This fitting carries water out through the wall of a filter's bottom crate, below water level. Distances are from the wall's outer face, on the port's axis.

- Port: 22.3 mm in a wall about 3.7 mm thick. Round it outside stands a rim, 36 mm over 32.4 mm and 1.6 mm high.
- Two cheeks, 6.1 mm apart and 4.6 mm high, stand 18.5 to 21.5 mm left of the axis.
- Gasket: 29 x 21.5 x 2 mm, inside the rim.
- Inside: an M22 x 1.5 nut, 12 mm long. Then a pull-off elbow with its mouth at 24.4 mm and a socket 17 mm deep, 20.4 mm narrowing to 20.1 mm, sealed by a 17.5 x 1.5 mm O-ring.
- Outside: a cemented 20 mm PVC pipe, 16 mm deep, with its end at 14.6 mm.

A valve on that pipe puts 2 N m about the axis. Flow is 400 L/h. When the pump stops, the pipe must not siphon the crate below 15 mm under the axis. Threads can't be moulded. 60,000 a year.

The outside pipe is cemented, so the fitting is moulded in PVC-U. A lathe then cuts the thread and the sealing faces, which keeps parting lines off them.

The 36 mm flange covers the whole gasket and lands on the crate's rim. The gasket is thus squeezed from 2 to 1.6 mm, and further tightening can't crush it. A tongue 6 mm wide reaches between the cheeks. It takes 2 N m as 100 N at 20 mm, on 9 mm², or 11 MPa.

Inside, the 19.9 mm spigot has a groove 17.8 mm across its floor, which squeezes the O-ring by about 19%. Between nut and elbow a short neck stays free. A 3 mm hole in its top lets air in once the water falls to about 10 mm above the axis, and this breaks the siphon. Water then drains only to the bottom of the bore, 7 mm below the axis. The bore is 14.1 mm at its narrowest.

The part in OpenSCAD (millimetres):

```openscad
// Outlet bulkhead. For the wet ports. The flange covers the gasket at z = 0,
// which is 1.6 mm outside the wall's outer face; +z points out of the crate,
// and +y is up.

$fn = 96;

PIPE = 20;
SOCKET = 16;
SOCKET_ROOT = 20.1;
SOCKET_MOUTH = 20.4;  // the mouth is 0.1 over ISO 727's, for draft
THROAT = 18;
EDGE = 0.5;
TAPER = 0.6;
SLEEVE_D = 26;
GLAND_W = 2;
THREAD = 22;
SHANK_L = 20;
SHANK_D = THREAD - 0.04;  // class 6g
SPIGOT = 19.9;
SPIGOT_BORE = 15;
GROOVE_D = 17.8;
GROOVE_Z = 6;
GROOVE_FLANK = 4;  // the groove's sides lean out by so many degrees
OUTLET_D = 36;
OUTLET_T = 3;
OUTLET_L = 29;
BEAD_D = 28;
BEAD_L = 3.5;
TONGUE = 6;
TONGUE_TO = 21.5;
VENT_D = 3;  // breaks the outlet's siphon, so that the media bed stays wet
VENT_NECK = 6;
EPS = 0.01;

// A body of revolution about z, from [radius, z] points.
module turned(points) {
    rotate_extrude() polygon(points);
}

// The room for a pipe's end: mouth at z = 0, with a lead-in.
module make_socket() {
    mouth = SOCKET_MOUTH / 2;
    root = SOCKET_ROOT / 2;
    turned([
        [0, -EPS], [mouth + EDGE, -EPS], [mouth + EDGE, 0],
        [mouth, EDGE], [root, SOCKET], [0, SOCKET]
    ]);
}

// The room that a drafted core pin leaves.
module make_core(diameter, length) {
    turned([
        [0, -EPS], [diameter / 2, -EPS], [diameter / 2, 0],
        [diameter / 2 - length * tan(TAPER), length], [0, length]
    ]);
}

// A solid push-fit end with its O-ring's groove; the tip is at z = length.
module make_spigot(length) {
    low = length - GROOVE_Z - GLAND_W;
    high = length - GROOVE_Z;
    inner = GROOVE_D / 2;
    outer = GROOVE_D / 2 + GLAND_W;
    lean = GLAND_W * tan(GROOVE_FLANK);
    difference() {
        turned([
            [0, -EPS], [SPIGOT / 2, -EPS], [SPIGOT / 2, length - EDGE],
            [SPIGOT / 2 - EDGE, length], [0, length]
        ]);
        turned([[inner, low + lean], [outer, low], [outer, high], [inner, high - lean]]);
    }
}

// What passes through the wall, from z = 0 down: the thread, then a spigot.
module make_shank(spigot_l) {
    turned([
        [0, EPS], [SHANK_D / 2, EPS], [SHANK_D / 2, 1 - SHANK_L],
        [SPIGOT / 2, -SHANK_L], [0, -SHANK_L]
    ]);
    translate([0, 0, -SHANK_L]) mirror([0, 0, 1]) make_spigot(spigot_l);
}

vent = true;

bead = OUTLET_T + BEAD_L;
root = OUTLET_L - SOCKET;
spigot_l = VENT_NECK + SOCKET;

module bulkhead() {
    difference() {
        union() {
            turned([
                [0, 0], [OUTLET_D / 2, 0], [OUTLET_D / 2, OUTLET_T - EDGE],
                [BEAD_D / 2, OUTLET_T], [BEAD_D / 2, bead - EDGE],
                [SLEEVE_D / 2, bead], [SLEEVE_D / 2, OUTLET_L - EDGE],
                [SLEEVE_D / 2 - EDGE, OUTLET_L], [0, OUTLET_L]
            ]);
            translate([-TONGUE_TO, -TONGUE / 2, 0]) cube([TONGUE_TO, TONGUE, OUTLET_T]);
            make_shank(spigot_l);
        }
        translate([0, 0, OUTLET_L]) mirror([0, 0, 1]) make_socket();
        translate([0, 0, root]) mirror([0, 0, 1]) make_core(THROAT, root - OUTLET_T);
        cylinder(d = SPIGOT_BORE, h = OUTLET_L);
        translate([0, 0, -SHANK_L - spigot_l])
            make_core(SPIGOT_BORE, SHANK_L + spigot_l + EPS);
        if (vent)
            translate([0, 0, -SHANK_L - VENT_NECK / 2])
                rotate([-90, 0, 0])
                    cylinder(d = VENT_D, h = PIPE);
    }
}

bulkhead();
```
